Design the shaft that carries and turns a polisher's plate at up to 241 rpm, with less than 10 µm run-out at 150 mm radius; 120 are made a year. Measured down from the top face, on which a drive disc sits with a 24 mm pilot bore and four M6 screws on a 42 mm circle, there follow a slinger of 56 mm bore, resting 4 mm down; a 60 mm shaft seal from 5.5 to 13.5 mm, changed from above; two bearings of 30 mm bore, at 32 to 48 and 117 to 133 mm, with a 69 mm spacer between their inner rings; a 3 mm grease ring and an M30 × 1.5 lock nut down to 148 mm; and a pulley of 25 mm bore from 149 to 177 mm, with an 8 × 7 × 20 mm key and an end washer on an M8 screw. The belt pulls with 300 N at 172 mm and gives up to 16 N m, and silica slurry at pH 10 may reach the seal.

Silica at the seal and a 10 µm limit at the plate decide the material: 420 stainless resists the slurry and can be hardened. The shaft is turned, the journals and seal track are induction hardened, and all seats are ground in one holding so that they share one axis. Grinding centres are 60°, so the top has a 60° centre 5.3 mm wide on a 2.5 mm drilled hole, and the thread's mouth a 60° centre 12.2 mm wide. In a 90° hollow, 15° too open on each side, only the grinding centre's tip would bear, and in a bare M8 hole it would bear on the thread's edge. The lower centre takes 3.6 mm of the 16 mm thread and leaves 12.4 mm.

Strength is no concern. The keyway leaves 21 mm of the lower end, where 16 N m gives 16,000 / 1,818 = 9 MPa in shear.

The head is 60 mm across, so the disc's four screws fit inside the seal's track. Its top edge tapers by 1 mm over 2 mm, to let a new seal slide on from above. A 38 mm collar under the head is the upper bearing's shoulder, and the lock nut clamps both bearings against it. Between the bearings the shaft is 1 mm smaller, which leaves less to grind. The lower end stops 0.5 mm inside the pulley's hub, so the end washer presses on the hub and not on the shaft.

CAD program (build123d, mm):

```python
"""Spindle. z points up; the top face, from which the brief measures down, lies at z = 246, and only the pilot rises above it."""

from build123d import *

JOURNAL_D, SHOULDER_D, SEAL_SEAT_D, PULLEY_SEAT_D = 30, 38, 60, 25
JOURNAL_FIT = 0.01  # 30 k5
SLIP_FIT = 0.02  # a pilot is so much under its bore
SPINDLE_END, PULLEY_SHOULDER = 69.5, 97
LOWER_BEARING, UPPER_BEARING = 129, 198  # the outer rings' backs
GREASE_RING_T = 3
UNDERCUT = (2.5, 0.3, 0.6)  # DIN 509 E: width, depth, radius
THREAD_RELIEF, SPINDLE_TAPPED = (27.7, 3), 16
TOP_CENTRE, END_CENTRE, CENTRE_DRILL = 5.3, 12.2, (2.5, 5.5)  # widths of the 60 degree centres; the upper one's drilled hole: diameter, depth
CENTRE_SLOPE = 3**0.5 / 2  # a 60 degree cone's height over its width
HEAD_LOW, HEAD_LEAD_IN, DISC_LOW, PILOT_D, PILOT_H = 226, (1, 2), 246, 24, 7  # the seal goes on over the spindle's head
DISC_BOLT_R = 21
DISC_BOLT_TAPPED = 14
SLINGER_SEAT_D = 56
SLINGER_LOW = 242
SPINDLE_KEY = (8, 7, 20)
SPINDLE_KEY_AT = (8.5, 0, 83)
KEYWAY_R = 0.3
PITCH = {3: 0.5, 4: 0.7, 5: 0.8, 6: 1, 8: 1.25, 10: 1.5}
CORE = {3: 2.5, 4: 3.3, 5: 4.2, 6: 5, 8: 6.8, 10: 8.5}
BEARING_B = 16  # width
PRELOAD_D = 30  # thread
NUT_FACE = LOWER_BEARING - BEARING_B - GREASE_RING_T
DOWN = (Align.CENTER, Align.CENTER, Align.MAX)
CUT = Mode.SUBTRACT
FLIP = Rot(180, 0, 0)


def section(*points):
    """Half section of a round piece: (radius, height), or (radius, height, rounding)."""
    with BuildSketch() as half:
        Polygon(*[point[:2] for point in points], align=None)
        for r, z, rounding in (point for point in points if len(point) == 3):
            fillet(half.vertices().sort_by_distance((r, z, 0))[0], rounding)
    return Plane.XZ * half.sketch


def tapped(d, depth):
    """A blind tapped hole, down from z = 0, drilled three pitches deeper."""
    floor = -depth - 3 * PITCH[d]
    with BuildPart() as hole:
        revolve(section((0, 0), (d / 2, 0), (d / 2, -depth), (CORE[d] / 2, -depth), (CORE[d] / 2, floor), (0, floor - 0.3 * CORE[d])), Axis.Z)
    return hole.part


def keyway(width, height, length):
    with BuildPart() as slot:
        with BuildSketch(Plane.YZ):
            SlotOverall(length, width, rotation=90)
        extrude(amount=height)
        fillet(slot.faces().sort_by(Axis.X)[0].edges(), KEYWAY_R)
    return slot.part


def undercut(r, shoulder, side=-1):
    """The end of a ground diameter under a shoulder (-1) or over it (1), from below upward."""
    width, depth, radius = UNDERCUT
    return [(r - depth, shoulder, radius), (r - depth, shoulder + side * width / 2), (r, shoulder + side * width)][::side]


end, journal, seal, pilot = (PULLEY_SEAT_D - SLIP_FIT) / 2, (JOURNAL_D + JOURNAL_FIT) / 2, SEAL_SEAT_D / 2, (PILOT_D - SLIP_FIT) / 2
crest, neck, neck_top = PRELOAD_D / 2, THREAD_RELIEF[0] / 2, NUT_FACE + 0.5
shoulder, top = UPPER_BEARING + BEARING_B, DISC_LOW + PILOT_H
collar, slinger, (lead, lead_h) = SHOULDER_D / 2, SLINGER_SEAT_D / 2, HEAD_LEAD_IN
with BuildPart() as spindle:
    revolve(section((0, SPINDLE_END), (end - 1, SPINDLE_END), (end, SPINDLE_END + 1), *undercut(end, PULLEY_SHOULDER),
                    (crest - 1, PULLEY_SHOULDER), (crest, PULLEY_SHOULDER + 1), (crest, neck_top - THREAD_RELIEF[1] - 2),  # M30 x 1.5
                    (neck, neck_top - THREAD_RELIEF[1]), (neck, neck_top, 0.6), (journal - 0.3, neck_top), (journal, neck_top + 1),
                    (journal, LOWER_BEARING + 2), (journal - 0.5, LOWER_BEARING + 4), (journal - 0.5, UPPER_BEARING - 4), (journal, UPPER_BEARING - 2),
                    *undercut(journal, shoulder), (collar, shoulder), (collar, HEAD_LOW, 2), (seal - 1, HEAD_LOW), (seal, HEAD_LOW + 1),
                    (seal, SLINGER_LOW - lead_h), (seal - lead, SLINGER_LOW), (slinger, SLINGER_LOW), (slinger, DISC_LOW - 0.5), (slinger - 0.5, DISC_LOW),
                    *undercut(pilot, DISC_LOW, 1), (pilot, top - 1), (pilot - 1, top), (0, top)), Axis.Z)
    with Locations((0, 0, DISC_LOW)), PolarLocations(DISC_BOLT_R, 4, 45):
        add(tapped(6, DISC_BOLT_TAPPED), mode=CUT)
    with Locations((0, 0, top)):  # it is ground between this centre and the one in the thread's mouth
        Cone(0, TOP_CENTRE / 2, TOP_CENTRE * CENTRE_SLOPE, align=DOWN, mode=CUT)
        Cylinder(CENTRE_DRILL[0] / 2, CENTRE_DRILL[1], align=DOWN, mode=CUT)
    with Locations(SPINDLE_KEY_AT):
        add(keyway(*SPINDLE_KEY), mode=CUT)
    with Locations(Pos(0, 0, SPINDLE_END) * FLIP):
        add(tapped(8, SPINDLE_TAPPED), mode=CUT)
        Cone(0, END_CENTRE / 2, END_CENTRE * CENTRE_SLOPE, align=DOWN, mode=CUT)

result = spindle.part
```
